Two equal cams, face to face on one pin, make the folding arm of a drone snap into both ends of its swing. Some arms swing 100°, others 106°. The pin is 3.0 mm thick. Each cam sits in a bore of 5.2 mm with two opposite keyways, 1.5 mm wide and 6.4 mm across. One bore is fixed and 1.8 mm deep; in the other, which turns with the arm, the cam slides along the pin. Midway through the swing the keyways of both bores line up. A spring of 25 N/mm presses the pair together. At the ends of the swing it bears 6.6 mm from the fixed bore's floor, with about 32 N, and it can give way by 2 mm more. There the spring should press the arm against its stop with 45 to 65 N mm, counted on the cams' faces without friction. The hinge is worked by hand, outdoors and without grease; 4,000,000 cams a year.

The slope of the faces sets the snap. Each cam has two lobes that rise 1.5 mm over 50° of turn, so 32 N x 1.5 mm / 0.87 rad gives 55 N mm without friction. Run dry, the hinge feels stiffer than that. The faces climb at 40° at their mean radius of 2.05 mm, and a friction of 0.2 adds 11°: it takes 32 N x 2.05 mm x tan 51°, about 80 N mm, to move the arm off its stop. With the 11° taken away instead, about 36 N mm still press it home. Friction on the keys raises the first figure and lowers the second. Midway the crests meet on lands of 10°, and the spring reaches about 62 N.

At the ends of either swing the lobes are still 0.2 to 0.3 mm short of nesting. The flanks therefore keep pressing the arm against its stops, and play cannot make it rattle.

The base is 2.4 mm thick: two bases, one lift and that remainder make the 6.6 mm. The body is 5.1 mm across with a bore of 3.1 mm. Two keys, 1.4 mm wide and 6.2 mm across, stand in line with the lobes; they are 1.8 mm tall, as deep as the fixed bore.

Helical faces and keys in one piece this small would be slow to mill by the million. I have them metal injection moulded in stainless steel 420, then hardened against wear.

The part in FreeCAD (millimetres):

```python
"""Hinge cam. Two helical lobes in line with two keys."""

import math
import FreeCAD as App
import Part
from FreeCAD import Vector

POST_FACE = -7.2
CAM_D, CAM_BORE, CAM_BASE, CAM_LIFT, CAM_LAND, CAM_FLANK, CAM_SEAT = 5.1, 3.1, 2.4, 1.5, 10, 50, -9  # land and flank in degrees
KEY_W = 1.4
KEY_R = 3.1


def sin(angle):
    return math.sin(math.radians(angle))


def cos(angle):
    return math.cos(math.radians(angle))


def helix(r, middle, side, steps=12):
    """The points of one edge of a flank, from the base up to the land."""
    points = []
    for i in range(steps + 1):
        t = i / steps
        angle = middle + side * (CAM_LAND / 2 + CAM_FLANK * (1 - t))
        points.append(Vector(r * cos(angle), r * sin(angle), CAM_BASE + CAM_LIFT * t))
    return points


def lobe(middle):
    """A lobe with helical flanks, with flat-sided excess inside the bore and outside the cam."""
    r0, r1 = CAM_BORE / 2 - 0.3, CAM_D
    corners = [helix(r, middle, side) for r, side in ((r0, -1), (r1, -1), (r1, 1), (r0, 1))]
    edges = []
    for points in corners:
        curve = Part.BSplineCurve()
        curve.interpolate(points)
        edges.append(curve.toShape())
    faces = [Part.makeRuledSurface(edges[i], edges[(i + 1) % 4]) for i in range(4)]
    for end in (0, -1):
        outline = [points[end] for points in corners]
        faces.append(Part.Face(Part.makePolygon(outline + outline[:1])))
    shell = Part.makeShell(faces)
    shell.sewShape()
    return Part.makeSolid(shell)


cam = Part.makeCylinder(CAM_D / 2 + 0.5, CAM_BASE)
cam = cam.multiFuse([lobe(middle) for middle in (90, 270)])
cam = cam.common(Part.makeCylinder(CAM_D / 2, CAM_BASE + CAM_LIFT + 1))
keys = Part.makeBox(KEY_W, 2 * KEY_R, POST_FACE - CAM_SEAT, Vector(-KEY_W / 2, -KEY_R, 0))
cam = cam.fuse(keys)
cam = cam.cut(Part.makeCylinder(CAM_BORE / 2, 20, Vector(0, 0, -10)))

result = cam.removeSplitter()
Part.show(result)
```
